- Holds a load under a towed vehicle and drops it on command.
- Datum: pivot axis; x toward the latch, z up, hook shut.
- Pivot: 20 mm stainless pin. The hook swings between stainless cheeks 12 mm apart.
- Load: 3 kN at x 45, on a ring of 20 mm bar guided by 28 mm slots.
- Latch: a 20 mm stainless shaft at x 110, z −8, cut to half its section. The hook rests on its round side; after half a turn the hook's end must pass the flat.
- Stop pin: 14 mm, at x −29, z −40. It must stop the hook lifted by 2° and fallen by 90°.
- An 8 mm safety pin passes through at x −42, z −26. For setting, with the hook lifted by 2°, it goes through the point of the hook that lies at x −28, z −17.5 when shut.
- Seawater, no grease.
- One a year.

It slides on stainless steel without grease, and steel on steel could gall, so the hook is phosphor bronze. A 10 mm plate leaves 1 mm on each side between the cheeks. The outline is laser-cut, then the bores and the latch seat are milled.

The seat is a hollow of the shaft's radius in the tip's underside, so the force goes through the shaft's axis and doesn't turn it. The lever is 94 mm: 3,000 × 45 / 94 = 1.4 kN. Where the arm thins to 16 mm, at x 90, the stress is about 40 MPa.

The top is flat, and the slots alone hold the ring within 4 mm of x 45. A 14 mm radius hollow would keep it at x 45, but could also keep the load from dropping: when the hook has fallen about 18°, the ring would be wedged between the hollow's edge nearer the pivot and the far side of the slots, and push the hook open with a lever of only 10 mm. Friction would act at 40 mm on that edge and at 10 mm in the bore, so a coefficient of 10 / 50 = 0.2 would hold the hook, and bronze on steel without grease can reach that. On the flat top the lever stays at 37 mm or more and friction acts at 22 mm, so it would take a coefficient of 37 / 32 = 1.2. With the ring at x 49 the latch bears 3,000 × 49 / 94 = 1.6 kN, and the stress at x 90 is about 44 MPa. The hub is 44 mm across around its 20 mm bore.

A 20 mm wide heel meets the stop pin when the hook is lifted 2°; the straight belly meets the same pin at 90°. Two 8.2 mm holes in the heel take the safety pin.

The part in OpenSCAD (millimetres):

```openscad
/*
Release hook. Of bronze, so that it runs on its pin and slides on the latch without galling.

Drawn lying flat, with the pivot axis at the origin: y here is the brief's z, and z runs through the plate from 0 to 10.
*/

$fn = 96;
eps = 0.01;

RUN_PLAY = 0.06;
HOOK_L = 108;
HOOK_HUB = 22;
// lifted, the hook clears the turning latch; open, it leaves the whole throat free
HOOK_LIFT = 2;
HOOK_OPEN = 90;
HOOK_LEAD = [2, 3.5];
CHEEK_T = 10;
RELEASE_BUSH = [20, 24, CHEEK_T];
LATCH_D = RELEASE_BUSH[0] - RUN_PLAY;
LATCH_CLEAR = 2;
STOP_D = 14;
HEEL_W = 20;
STOP_AT = turn([40, -HOOK_HUB - STOP_D / 2], -HOOK_OPEN);  // from the pivot
HEEL_AT = turn(STOP_AT, -asin((HEEL_W + STOP_D) / 2 / norm(STOP_AT)) - HOOK_LIFT);
SAFETY_HOLE = 8.2;
SETTING_R = 33;  // to set the hook, the pin goes into a second row of holes, which line up with the hook on its lift stop
SETTING_AT = HEEL_AT / norm(HEEL_AT) * SETTING_R;
HOOK_SEAT = [HOOK_L + LATCH_CLEAR, -8];

function turn(v, a) = [v.x * cos(a) - v.y * sin(a), v.x * sin(a) + v.y * cos(a)];

module bore(at, d) {
    translate([at.x, at.y, -eps])
        cylinder(d = d, h = CHEEK_T + 2 * eps);
}

// The heel meets the stop pin when the hook is lifted, the belly when it is open. The load's ring lies on the flat top, where no edge can wedge it.
module hook_outline() {
    polygon([
        [0, -HOOK_HUB],
        [55, -HOOK_HUB],
        [90, 0],
        [HOOK_L - HOOK_LEAD[0], 0],
        [HOOK_L, HOOK_LEAD[1]],
        [HOOK_L, 10],
        [70, HOOK_HUB],
        [0, HOOK_HUB]
    ]);
    circle(HOOK_HUB);
    rotate(atan2(HEEL_AT.y, HEEL_AT.x))
        hull() {
            circle(d = HEEL_W);
            translate([norm(HEEL_AT), 0])
                circle(d = HEEL_W);
        }
}

module hook() {
    difference() {
        linear_extrude(CHEEK_T)
            hook_outline();
        bore([0, 0], RELEASE_BUSH[0]);
        for (at = [HEEL_AT, SETTING_AT])
            bore(at, SAFETY_HOLE);
        bore(HOOK_SEAT, LATCH_D);
    }
}

hook();
```
